- Needed: a threaded seat for an air bleed valve on top of a flat water jacket, so that trapped air can be let out when the jacket is filled.
- Jacket roof: 304L sheet, 5 thick, with 10 of water under it; bored to suit the part.
- Valve: male G1/8, shank 6 long, hexagon 13.
- Two ribs, 40 high and 5 thick, meet near the spot; their centre lines are 25 from the valve's axis.
- Water at up to 2.5 bar, about 20 to 50 °C.
- Quantity: 25 a year.

Air collects against the underside of the roof, so nothing may hang below it. The boss goes through the 5 sheet and ends flush with its underside, where a 5 bore opens straight into the highest water.

Five millimetres of sheet are too thin for the valve's 6 shank. The boss therefore stands 11 above the roof and holds a G1/8 thread 8 deep. The thread's core runs on a little below, so the tap has room, and then narrows to the bore.

An outside of 16 leaves 3.1 of wall round the thread, plenty at 2.5 bar, and enough metal for a weld round the boss where it leaves the roof. It also keeps 14.5 free to each rib.

The part is drilled, tapped and parted off from 304L bar in one chucking. The top edge is broken by 0.5.

The part in OpenSCAD (millimetres):

```openscad
// Bleed boss.

$fn = 96;

EDGE = 0.5;                // a broken edge
DRILL_POINT = tan(20) / 2; // the height of a 140 degree point, in diameters
G18 = [9.73, 0.907];       // diameter, pitch
JACKET_T = 5;
BLEED_D = 16;
BLEED_H = 11;
BLEED_BORE = 5;
BLEED_THREAD = 8;

function core_size(size) = round((size[0] - size[1]) * 10) / 10;

// The profile of a tapped hole from its mouth down: the thread, and the core hole that runs on for some pitches.
function socket(size, mouth, floor_z, bore = 0, beyond = 3, point = DRILL_POINT) =
    let (
        d = size[0],
        core = core_size(size),
        bottom = floor_z - beyond * size[1]
    )
    [
        [d / 2, mouth],
        [d / 2, floor_z],
        [core / 2, floor_z],
        [core / 2, bottom],
        [bore / 2, bottom - (core - bore) * point]
    ];

profile = concat(
    [
        [BLEED_BORE / 2, -JACKET_T],
        [BLEED_D / 2, -JACKET_T],
        [BLEED_D / 2, BLEED_H - EDGE],
        [BLEED_D / 2 - EDGE, BLEED_H]
    ],
    socket(G18, BLEED_H, BLEED_H - BLEED_THREAD, BLEED_BORE)
);

rotate_extrude()
    polygon(profile);
```
